A folding stabiliser leg hangs on two 15 mm plates, and this part joins them to the 12 mm side plate of the machine's chassis. Measured from the leg's pin, the side plate runs from 78 mm below to about 104 mm above at the rear and 77 mm above at the front, and a 30 mm belly plate backs its lowest strip. On the joining face the upper leg plate takes heights from 55 to 71 mm and is 108 mm long; the lower one takes −34 to −19 mm and is 170 mm long, from 78 mm behind the pin to 92 ahead. The foot pushes up with 6.3 kN, 660 mm out from that face. Two per machine makes 120 a year, used outdoors.

The foot's push makes 6.3 × 0.66 = 4.2 kN·m. A 225 mm long strip of the side plate alone would see 4.2e6 / (225 × 12² / 6) = 780 MPa where it meets the belly, so it would yield. The leg plates need a thick pad between them and the side plate.

I cut it from 20 mm S355 plate, 225 mm long and 150 high, and weld it all round. Acting together, 32 mm of steel see about 110 MPa. The pad reaches down to 6 mm above the side plate's lower edge, so the moment goes straight into the belly plate and there is still a ledge for the weld.

Its top is 7 mm above the upper leg plate, for that weld. The upper front corner is cut off at a slope, because the side plate's edge falls there and a square corner would leave no ledge for the weld.

The model, in CadQuery:

```python
"""Leg base."""

import cadquery as cq

BELLY_Z = 150
LEG_PIVOT = (-354, 356, 228)
LEG_BASE_T = 20

low = BELLY_Z + 6 - LEG_PIVOT[2]

result = (
    cq.Workplane("XY")
    .polyline([(-115, low), (110, low), (110, 50), (62, 78), (-115, 78)])
    .close()
    .extrude(LEG_BASE_T)
    .edges("|Z")
    .edges("not (<X or <Y)")
    .fillet(20)
    .edges("|Z")
    .edges("<X or <Y")
    .fillet(12)
)
```
